- One sheet of a stator tooth. Twelve teeth, each 50 mm long, form the ring of a servo motor; 9.6 million sheets a year.
- Datum: the motor's axis.
- Inside runs an eight-pole magnet rotor, 94.6 mm across, at up to 3,000 rpm (200 Hz in the iron).
- Outside, an aluminium frame with a 159.6 mm bore is shrunk on, with retaining compound in the joint, and must grip the ring.
- Each tooth carries 44 turns of 1.5 mm wire over 1 mm of insulation, wound before the teeth meet.
- The teeth must hold together as a ring while they are handled, before potting.
- A 4 mm pin through the frame reaches in to radius 77.5 and locks one tooth against 365 N.

At 200 Hz the iron must be thin and insulated. I stamp 0.5 mm M400-50A strip that carries bonding varnish, so 100 sheets bake into one block.

- **Gap and grip:** the 96 mm bore leaves 0.7 mm to the rotor. The 159.7 mm outside gives the frame 0.1 mm of interference. Aluminium outgrows the steel by 0.0018 mm a kelvin, so with both equally warm this is gone 55 K above room temperature; from there the retaining compound and the pin hold.
- **Flux:** the tooth is 14 mm wide. Neighbouring teeth are 120 electrical degrees apart, so the yoke between them peaks at 0.58 of a tooth's flux and would need 8.1 mm to run no denser than the tooth. At the joint it has 7.4 mm, so it runs nearly 10% denser and saturates there first. Behind the pin groove it has 7.25 mm, but less flux crosses there.
- **Shoe:** 21 mm wide, leaving a slot mouth of about 4 mm to the next tooth.
- **Ring:** one yoke edge has a round rib of 1.3 mm radius, the other a matching groove. The rib's centre lies 0.8 mm beyond the edge, so its neck is narrower than its head and it cannot pull out sideways. The blocks slide together along the axis.
- **Pin:** every sheet has the 4.05 mm groove, so one die makes them all.

The part in CadQuery (millimetres):

```python
"""Stator lamination."""

import math
import cadquery as cq

STATOR_SEAT_D = 159.6
TEETH = 12
SHEET_T = 0.5
SHRINK = 0.1  # the least: the seat is M7, and still grips at rated heat; hotter than that, the bond and the pin take the torque and the hooks keep the ring round
PIN_GROOVE_W = 4.05
PIN_GROOVE_H = 2.6
STATOR_D, STATOR_BORE, TOOTH_W, YOKE_IN = STATOR_SEAT_D + SHRINK, 96, 14, 70
SHOE_W, SHOE_TIP, SHOE_TOP = 21, 48.5, 51
KEY_R, KEY_AT, KEY_OUT = 1.3, 76.2, 0.6  # rib and groove on the yoke's edges; their centre lies so many degrees past the edge, so that they hook
BOND = 0.03


def polar(radius, angle):
    return (radius * math.cos(math.radians(angle)), radius * math.sin(math.radians(angle)))


edge = 90 - 180 / TEETH
yoke, out = (YOKE_IN / math.tan(math.radians(edge)), YOKE_IN), STATOR_D / 2
shoe = (SHOE_W / 2, math.sqrt(STATOR_BORE**2 - SHOE_W**2) / 2)

tooth = (
    cq.Workplane("XY")
    .moveTo(0, STATOR_BORE / 2)
    .radiusArc(shoe, STATOR_BORE / 2)
    .lineTo(SHOE_W / 2, SHOE_TIP)
    .lineTo(TOOTH_W / 2, SHOE_TOP)
    .lineTo(TOOTH_W / 2, YOKE_IN)
    .lineTo(*yoke)
    .lineTo(*polar(out, edge))
    .radiusArc((0, out), -out)
    .mirrorY()
    .extrude(SHEET_T)
)
rib = cq.Workplane("XY").moveTo(*polar(KEY_AT, 180 - edge + KEY_OUT)).circle(KEY_R).extrude(SHEET_T)
groove = cq.Workplane("XY").moveTo(*polar(KEY_AT, edge + KEY_OUT)).circle(KEY_R + BOND).extrude(SHEET_T)
pin_groove = (
    cq.Workplane("XY")
    .moveTo(0, out)
    .rect(PIN_GROOVE_W, 2 * PIN_GROOVE_H)
    .extrude(SHEET_T)
    .edges("|Z")
    .fillet(0.3)
)

result = tooth.union(rib).cut(groove).cut(pin_groove)
```
